The ear of a toy dog hangs at the side of its head; a child turns it by hand and it must stay where it is put. Take the flat 11.9 mm pad on the head as datum, with depths measured inward along the ear's axis. The pad has a recess 9.4 mm across and 2 mm deep for an O-ring of 7 × 1.5 mm, then a 7.25 mm hole to a depth of 6.45 mm. Behind that, a fork 1.7 mm thick with a slot 4.7 mm wide slides across the axis at depths of 6.6 to 8.3 mm once the ear is in. An arm swings past 14 mm outside the pad. Below, the ear turns past a collar and a round boss on the body, so nothing may reach further than 34.5 mm from the axis. The ear must bear a pull of 90 N. We need 200,000 a year.

The fork gives a fixing without a screw, so the ear and its peg can be a single ABS moulding. The peg is 7 mm across where it carries the O-ring. The recess leaves 1.2 mm for a 1.5 mm ring, a squeeze of 20 %, and that friction holds the pose.

Behind the hole the peg necks down to 4.4 mm for the fork and ends in a button 6.8 mm across, too wide for the slot. The peg is cored out to 2.3 mm to keep its wall thin. The neck still has about 11 mm² of section, so 90 N gives 90 / 11 = 8 MPa. Two slides in the mould form the neck.

The lobe is an egg-shaped cup, 43.5 × 30 mm, with a 1.2 mm wall. It reaches 34 mm from the axis and stands about 9 mm off the pad, clear of the arm. Crossed ribs 1.1 mm thick carry the peg's load into the cup. Its rim stays 0.4 mm off the pad's plane, so only the ribs round the peg can rub.

The part in build123d (millimetres):

```python
"""Ear. z = 0 is the face of the head's pad and z points away from the head, so depths into the head are negative."""

import math
from build123d import *

WALL = 1.2
BOSS_DRAFT = 0.6
EAR_LONG, EAR_WIDE, EAR_DROP, EAR_THICK = 43.5, 30, 12.2, 8.6
EAR_RIM, EAR_DOME, EAR_PANEL = 0.4, 8.5, (6.8, -8, -22.5)  # half width of the panel, y from, y to
EAR_PEG, EAR_GRIP, EAR_PAD, EAR_RIB = 7, 6.6, 12.4, 1.1
EAR_NECK, EAR_FORK, EAR_BUTTON = 4.4, 1.7, 1.5  # a fork on the head base holds each peg by its neck


def tan(degrees):
    return math.tan(math.radians(degrees))


def post(d, z0, z1, at=(0, 0), draft=BOSS_DRAFT):
    """A round boss or hole, d across at z0, narrowing toward z1."""
    plane, high = Plane((*at, z0), x_dir=(1, 0, 0), z_dir=(0, 0, 1 if z1 > z0 else -1)), abs(z1 - z0)
    return Solid.make_cone(d / 2, d / 2 - high * tan(draft), high, plane) if draft else Solid.make_cylinder(d / 2, high, plane)


def hole(d, z0, z1, at=(0, 0)):
    return post(d, z0, z1, at, 0)


def prism(sketch, z0, z1, draft=0.0):
    """The outline at z0, drawn to z1 and narrowing by the draft."""
    high = abs(z1 - z0)
    faces = [face if face.normal_at().Z > 0 else -face for face in sketch.faces()]
    solids = [Solid.extrude_taper(face, (0, 0, high), draft) if draft else Solid.extrude(face, (0, 0, high)) for face in faces]
    solids = [(solid if z1 > z0 else solid.mirror(Plane.XY)).moved(Pos(0, 0, z0)) for solid in solids]
    return solids[0] if len(solids) == 1 else Compound(solids)


def oblong(x0, x1, y0, y1, r=0.0):
    with BuildSketch() as sketch:
        with Locations(((x0 + x1) / 2, (y0 + y1) / 2)):
            RectangleRounded(abs(x1 - x0), abs(y1 - y0), r) if r else Rectangle(abs(x1 - x0), abs(y1 - y0))
    return sketch.sketch


def rib(x0, x1, y0, y1, z0, z1, draft=BOSS_DRAFT, r=0.0):
    return prism(oblong(x0, x1, y0, y1, r), z0, z1, draft)


def figure(points):
    return Face(Wire.make_polygon([Vector(*p) for p in points]))


def turned(profile):
    """A profile of (radius, z) points, turned about z."""
    return Solid.revolve(figure([(r, 0, z) for r, z in profile]), 360, Axis.Z)


def ear_skin(inset):
    """An egg-shaped cup; the peg is at the origin and the lobe hangs toward -y."""
    def outline(z, less):
        wide, long = EAR_WIDE / 2 - less, EAR_LONG / 2 - less
        turns = [k * math.pi / 8 for k in range(16)]
        full = lambda c: math.copysign(abs(c) ** 0.85, c)
        return Wire([Edge.make_spline([Vector(wide * full(math.cos(t)) * (1 - 0.1 * math.sin(t)), long * full(math.sin(t)) - EAR_DROP, z) for t in turns], periodic=True, parameters=list(range(17)))])
    high, wide = EAR_THICK - inset, EAR_DOME - inset
    rise = lambda a: (math.sin(a) - math.sin(math.radians(8))) / 0.84
    rows = [(EAR_RIM + (high - EAR_RIM) * rise(a), inset + wide * (1 - math.cos(a))) for a in map(math.radians, (8 - 4 * inset, 32, 55, 78))]
    return Solid.make_loft([outline(z, less) for z, less in rows])


half, top, peg, neck = EAR_PANEL[0], EAR_THICK + 0.5, EAR_PEG / 2, EAR_NECK / 2
button = EAR_GRIP + EAR_FORK + 0.05
reach = button + EAR_BUTTON
with BuildSketch() as panel:
    with BuildLine():
        Polyline((-half, EAR_PANEL[2]), (-half, EAR_PANEL[1]), (half, EAR_PANEL[1]), (half, EAR_PANEL[2]))
        EllipticalCenterArc((0, EAR_PANEL[2]), half, 6.5, start_angle=180, arc_size=180)
    make_face()
with BuildPart() as stem:
    add([rib(-EAR_RIB / 2, EAR_RIB / 2, -30, 12, top, 0.15, 0.55), rib(-16, 16, -EAR_RIB / 2, EAR_RIB / 2, top, 0.15, 0.55)])
    add(turned([(0, 0), (EAR_PAD / 2 - 0.5, 0), (EAR_PAD / 2, 1.5), (28, top - 1), (0, top)]), mode=Mode.INTERSECT)
    add(turned([(0, top), (peg + 0.1, top), (peg, 0), (peg - 0.06, 0.45 - EAR_GRIP), (peg - 0.4, 0.1 - EAR_GRIP), (neck, 0.1 - EAR_GRIP), (neck, -button),
                (peg - 0.1, -button), (peg - 0.1, 0.5 - reach), (peg - 0.6, -reach), (0, -reach)]))
    add(ear_skin(WALL / 2).fuse(hole(EAR_PAD, -reach, 1)), mode=Mode.INTERSECT)
with BuildPart() as ear:
    add(ear_skin(0))
    add(ear_skin(-0.5) & prism(panel.sketch, EAR_THICK - 2.5, top + 1))
    add(ear_skin(WALL), mode=Mode.SUBTRACT)
    vent = [(-3.6, -12, top + 0.1), (3.6, -12, top + 0.1), (3, -22, top + 0.1), (-3, -22, top + 0.1)], [(-2.6, -13, top - 0.9), (2.6, -13, top - 0.9), (2.8, -21.8, top - 0.1), (-2.8, -21.8, top - 0.1)]
    add(Solid.make_loft([figure(corners).outer_wire() for corners in vent], ruled=True), mode=Mode.SUBTRACT)
    add(stem.part)
    add(post(2.3, -reach, EAR_THICK - 3.5), mode=Mode.SUBTRACT)

result = ear.part
```
